A spray drone of 46.6 kg stands on two of these, one on each side, and is set down on hard ground at up to 0.5 m/s; 2,400 are needed a year. From the point on the ground under the craft's centre, x to the side and z up, two sockets of 20.24 mm bore hold it at the top: their axes run from (-116, ±60, 557) toward (-314, ±310, 10), the bores lie 12 to 44 mm down these axes, and a level M4 bolt crosses each at 30 mm. A cross member that carries the tank joins both legs at (-220, ±191, 270), where a stiffening sleeve of 16.7 mm diameter and 130 mm length also goes inside each leg; water and spray get everywhere.

One tube makes both legs and the skid, so there is no joint near the ground. I take 20 x 1.5 mm in 6061: it fits the sockets, and its 17 mm bore leaves 0.3 mm for bonding in the sleeve, which slides down from the open top.

At rest each leg carries about 114 N. The skid lies 94 mm further out than the cross member, so the leg sees 114 x 94 / 375 = 29 MPa there. A landing multiplies that, and a drop test has to show by how much.

The tube is bent in T4, solution-treated but not yet aged, at a radius of 65 mm, and aged to T6 only after the cross member is welded on, since welding would undo an earlier temper. Ageing alone doesn't bring the metal beside the weld back to full T6, so the sleeve, bonded in afterwards, carries the bending past it. The bends leave about 420 mm of straight skid. The bolt holes are 4.2 mm and lie 18 mm from the tube's ends. A 3 mm hole under the middle of the skid drains it. Powder coating follows the ageing.

The model, in CadQuery:

```python
"""Landing hoop."""

import cadquery as cq

ARM_Z = 585  # arm axes over the floor
PLATE_T, PLATE_GAP = 3, 50
PLATE_OUT = PLATE_GAP / 2 + PLATE_T
LEG_D, LEG_WALL, LEG_BEND = 20, 1.5, 65
LEG_TOP, LEG_CORNER = cq.Vector(-116, -60, ARM_Z - PLATE_OUT), cq.Vector(-314, -310, LEG_D / 2)
LEG_WAY = (LEG_CORNER - LEG_TOP).normalized()
LEG_START = 12
LEG_BOLT = 30
DRAIN_D = 3  # lets gas out of the tubes in welding, and water in use
BOLT_HOLE_D = 4.2
Z = cq.Vector(0, 0, 1)


def flip(point):
    return cq.Vector(point.x, -point.y, point.z)


HOOP_PATH = [LEG_TOP + LEG_WAY * LEG_START, LEG_CORNER, flip(LEG_CORNER), flip(LEG_TOP + LEG_WAY * LEG_START)]


def bent_tube(points, d, wall, radius):
    path = cq.Wire.makePolygon(points).fillet(radius)
    return (
        cq.Workplane(cq.Plane(origin=points[0], normal=points[1] - points[0]))
        .circle(d / 2)
        .circle(d / 2 - wall)
        .sweep(path)
    )


# cross bolt hole, through both walls of one leg
bolt_hole = (
    cq.Workplane(cq.Plane(origin=LEG_TOP + LEG_WAY * LEG_BOLT, normal=LEG_WAY.cross(Z)))
    .circle(BOLT_HOLE_D / 2)
    .extrude(LEG_D / 2 + 1, both=True)
)

# drain hole, through the lower wall only
drain = cq.Workplane("XY", origin=(LEG_CORNER.x, 0, 0)).circle(DRAIN_D / 2).extrude(LEG_WALL + 1)

hoop = (
    bent_tube(HOOP_PATH, LEG_D, LEG_WALL, LEG_BEND)
    .cut(bolt_hole)
    .cut(bolt_hole.mirror("XZ"))
    .cut(drain)
)

result = hoop
```
